- Joins a cable gland to the outlet block of a servo motor and lets the cable's cores through. It also carries the shield's earth from gland to block.
- Datum: the block's outer face, z = 0, with +z away from the block.
- Block: M16 x 1 thread in a wall 5.5 mm thick, its first 2 mm bored out to 16.6 mm for an O-ring 14 × 1.5, which should be pressed by about a fifth.
- Gland: M16 x 1.5, entering 6 mm. Its collar, 17 mm across, seats on the barrel's end; round the collar lies an O-ring 17 × 1.5.
- Cable: up to 9 mm across.
- Room: 25 mm behind the block and 22 mm across.
- IP64, splashes, hot housing.
- 40,000 a year.

Round, threaded at both ends and needed for its conductivity, this is a bar-turned part in C360 brass, nickel-plated against splashes.

The body is 20 mm across, which gives the gland's O-ring a face to lie on outside the 17 mm collar, and leaves 2 mm of wall round the M16 thread. The nose goes 6.5 mm into the block, through its wall.

Next to the shoulder the nose is relieved to 14.2 mm over 2 mm. The relief clears the threading tool and is also the O-ring's groove: the ring has (16.6 - 14.2) / 2 = 1.2 mm for its 1.5 mm cord, a squeeze of 20%.

The bore is 11 mm, wider than the cable, and leaves 1.6 mm of wall at the relief. At the other end the thread is tapped 10.5 mm deep, three pitches more than the gland needs, so its collar always seats before the thread runs out. The body is 22.5 mm long.

CAD program (build123d, mm):

```python
"""Barrel."""

import math
from build123d import *

DRILL_POINT, HOLE_CHAMFER = 140, 0.3
BARREL_D = 20
BARREL_L = 22.5
THREAD_D = 16
GLAND_PITCH = 1.5
BARREL_NOSE, BARREL_RELIEF, BARREL_BORE, BARREL_TAP = 6.5, (14.2, 2), 11, (10.5, 13.5)  # the tap goes three pitches past the gland


def tan(angle):
    return math.tan(math.radians(angle))


def rounded(corners, plane=Plane.XY):
    """A face through corners (x, y, radius)."""
    with BuildSketch(plane) as sketch:
        Polygon(*[c[:2] for c in corners], align=None)
        for radius in sorted({c[2] for c in corners} - {0}):
            fillet([v for v in sketch.vertices() if any(r == radius and math.dist((v.X, v.Y), (x, y)) < 1e-4 for x, y, r in corners)], radius)
    return sketch.sketch


def section(points):
    """The half section (radius, z) of a round piece."""
    return rounded([(r, z, 0) for r, z in points], Plane.XZ)


def blind_hole(d, depth, core, drilled, lead_in=HOLE_CHAMFER):
    """A tapped or reamed hole from z = 0 down, with its chamfer and the drill's point."""
    with BuildPart() as hole:
        mouth = [(d / 2 + lead_in, 0), (d / 2, -lead_in)] if lead_in else [(d / 2, 0)]
        revolve(section([(0, 0), *mouth, (d / 2, -depth), (core / 2, -depth), (core / 2, -drilled), (0, -drilled - core / 2 / tan(DRILL_POINT / 2))]), Axis.Z)
    return hole.part


def barrel_profile():
    """The outside, from the threaded nose to the gland's end; z = 0 is the shoulder on the block."""
    thread, relief, r = THREAD_D / 2, BARREL_RELIEF[0] / 2, BARREL_D / 2
    return [(thread - 0.7, -BARREL_NOSE), (thread, 0.7 - BARREL_NOSE), (thread, -BARREL_RELIEF[1]), (relief, -BARREL_RELIEF[1]), (relief, 0),
            (r - 0.3, 0), (r, 0.3), (r, BARREL_L - 0.3), (r - 0.3, BARREL_L)]


with BuildPart() as barrel:
    revolve(section([(BARREL_BORE / 2, -BARREL_NOSE), *barrel_profile(), (BARREL_BORE / 2, BARREL_L)]), Axis.Z)
    with Locations((0, 0, BARREL_L)):
        add(blind_hole(THREAD_D, BARREL_TAP[0], THREAD_D - GLAND_PITCH, BARREL_TAP[1], lead_in=0), mode=Mode.SUBTRACT)

result = barrel.part
```
